On a weight bench, hand knobs lock sliding tubes inside thin outer tubes. This part gives the knob its thread on the outer tube.

- Outer tubes: steel, 1.5 mm wall, one kind round (76 mm), the other square (50.8 mm). Each has a 22 mm hole for this part.
- Nothing may stand into the outer tube's bore, where a guide sits.
- Knob stem: M18 x 1.5, threaded over 26 mm from its nose. Tightened, the nose presses on the inner tube, up to 8 mm below the outer tube's surface.
- The sliding tube can push sideways on the stem with 1,335 N.
- It is tightened by hand, several times a week.
- Needed: 60,000 a year, the same part for both tubes.

A 1.5 mm wall holds a single turn of this thread, so the thread needs a body of its own. I turn it from mild steel bar, which welds to the tube, and tap it M18 x 1.5 right through.

The body is 25 mm across and 14 mm long. With the nose 8 mm deep it uses 22 of the stem's 26 mm of thread, so the knob can still be drawn tight. A spigot of 21.8 mm drops into the 22 mm hole and centres the nut for welding. It is 1.5 mm long, like the wall, so it ends flush with the bore. Together they give 15.5 mm of thread, about ten turns, to hold the stem straight against the side load.

The shoulder rests on the outside of either tube. On the round one a gap of up to 2.1 mm opens at its sides, which the weld must fill. The thread is masked when the frame is powder coated.

The part in FreeCAD (millimetres):

```python
"""Knob nut. Its shoulder sits on the tube, and its spigot ends flush with the bore."""

import FreeCAD as App
import Part
from FreeCAD import Vector

WALL = 1.5
PLAY = 0.4
STEM_M = 18
KNOB_NUT_D = 25
KNOB_NUT_L = 14
KNOB_NUT_HOLE = 22

knob = Part.makeCylinder(KNOB_NUT_D / 2, KNOB_NUT_L)
spigot = Part.makeCylinder(
    (KNOB_NUT_HOLE - PLAY / 2) / 2, WALL, Vector(0, 0, KNOB_NUT_L)
)
bore = Part.makeCylinder(STEM_M / 2, KNOB_NUT_L + WALL + 2, Vector(0, 0, -1))  # M18 x 1.5

result = knob.fuse(spigot).cut(bore).removeSplitter()
Part.show(result)
```
